A toy drone's black cage needs one coloured piece on its crown, which gives the toy its face. Children will press on it when they catch the drone.

Measured from the drone's axis, z up from the floor, front −y, in mm:

- Crown: top spherical, radius 129, highest at z 47.7, y 5. Its underside is a sphere of radius 115, highest at z 45.2 on the axis. It is cored from above under the crest: on each side of a 3.2 wide bridge along x = 0 lies a pocket, up to 7 across, with a 0.8 floor and a Ø2.9 boss round each hole. Four Ø1.5 through holes at (±9, −4.4) and (±10.2, 5.6).
- Leave open to the sky: a lamp's Ø4.4 bore at (0, −7.5); an emitter's Ø5.2 tube at (0, 6.8); a receiver's pocket, 7.4 wide, from y 8.5 to 17.1; two Ø2.7 screw heads at (±5.2, 7.4).
- Load: 15 N down at the centre.
- It must not come off in a child's hand, and no fixing may show from above.
- Quantity: 200,000 a year.

The crest is a 1 mm shell that lies on the crown's sphere. At the centre the crown's bridge carries the 15 N. Over a pocket the shell has to span 7 mm: the same push in the middle of a strip 7 mm wide gives 6 × (15 × 7 / 4) / (7 × 1²) = 22.5 MPa, against some 40 MPa for ABS, so the crest itself needs no ribs. It is moulded in ABS, which takes colour well and forms a firm head when heat-staked.

Its outline, about 33 mm wide, is drawn round what has to stay open. A recess in front frames the lamp, and a deep notch behind clears the emitter, the receiver and the screws. The corners are rounded by 0.2 mm.

Four 1.4 mm pegs pass through the 1.5 mm holes. Under the crown each is melted into a head 2.3 mm across and 0.45 mm high, too wide to pull back through. Nothing shows from above. As moulded, each peg is longer by the amount that fills its head: 0.45 × (2.3 / 1.4)² = 1.2 mm.

CAD program (CadQuery, mm):

```python
"""Crest."""

import math
import cadquery as cq

DRAFT = 0.7
LEAN = math.tan(math.radians(DRAFT))
ABS_WALL = 1
CREST_SPHERE, CREST_Y, CREST_T = (48.7, 130), 5, ABS_WALL
CREST_NOSE, CREST_BROW, CREST_CHEEK, CREST_HORN = (0, -5), (5.3, -2.4), (7.7, -9), (3.2, -16.3)
CREST_JAW, CREST_CORNER, CREST_WAIST, CREST_WING = (10.2, -13), (14.9, -6.5), (11.7, 0.3), (16.7, 6.6)
CREST_EAR, CREST_NOTCH, CREST_NAPE, CREST_BEAD = (5.2, 14.3), (9, 7.3), (1.4, 2.1), (0, 2.5)
CROWN_UNDER = (45.2, 115)
PEGS, PEG_D = [(-9, -4.4), (9, -4.4), (-10.2, 5.6), (10.2, 5.6)], 1.4
STAKE_D, STAKE_H = 2.3, 0.45
POST_TOP = 50.4


def height(sphere, r):
    top, radius = sphere
    return top - radius + math.sqrt(radius**2 - r**2)


def turned(profile):
    """A profile of (r, z) revolved about z."""
    return cq.Workplane("XZ").polyline(profile).close().revolve(360, (0, 0, 0), (0, 1, 0))


def post(d, z0, z1, at=(0, 0)):
    """A round post or core pin, d across at z0, drafted toward z1."""
    profile = [(0, z0), (d / 2, z0), (d / 2 - abs(z1 - z0) * LEAN, z1), (0, z1)]
    return turned(profile).translate((*at, 0))


def ball(sphere, less=0, y=0):
    top, radius = sphere
    return (
        cq.Workplane("XY")
        .sphere(radius - less)
        .rotate((0, 0, 0), (0, 1, 0), 90)
        .translate((0, y, top - radius))
    )


def raised(plan, over, under):
    """A plan view cut out of the layer between two balls."""
    return cq.Workplane("XY").placeSketch(plan).extrude(POST_TOP).intersect(over).cut(under)


def flipped(point):
    return (-point[0], point[1])


def crest_outline():
    wire = (
        cq.Workplane("XY")
        .moveTo(*CREST_NOSE)
        .lineTo(*CREST_BROW)
        .threePointArc(CREST_CHEEK, CREST_HORN)
        .threePointArc(CREST_JAW, CREST_CORNER)
        .threePointArc(CREST_WAIST, CREST_WING)
        .lineTo(*CREST_EAR)
        .lineTo(*CREST_NOTCH)
        .lineTo(*CREST_NAPE)
        .threePointArc(CREST_BEAD, flipped(CREST_NAPE))
        .lineTo(*flipped(CREST_NOTCH))
        .lineTo(*flipped(CREST_EAR))
        .lineTo(*flipped(CREST_WING))
        .threePointArc(flipped(CREST_WAIST), flipped(CREST_CORNER))
        .threePointArc(flipped(CREST_JAW), flipped(CREST_HORN))
        .threePointArc(flipped(CREST_CHEEK), flipped(CREST_BROW))
        .close()
        .val()
    )
    return cq.Sketch().face(wire).vertices().fillet(0.2).reset()


def crest_top(x, y):
    return height(CREST_SPHERE, math.hypot(x, y - CREST_Y))


def make_crest():
    """Its four pegs pass through the crown and are heat-staked under it."""
    crest = raised(crest_outline(), ball(CREST_SPHERE, 0, CREST_Y), ball(CREST_SPHERE, CREST_T, CREST_Y))
    for x, y in PEGS:
        under = height(CROWN_UNDER, math.hypot(x, y))
        end = under - STAKE_H
        start = crest_top(x, y) - CREST_T / 2
        peg = turned([(0, start), (PEG_D / 2, start), (PEG_D / 2 - 0.02, end), (0, end)])
        head = post(STAKE_D, under + 0.5, end, (x, y)).intersect(ball(CROWN_UNDER))
        crest = crest.union(peg.translate((x, y, 0))).union(head)
    return crest


result = make_crest()
```
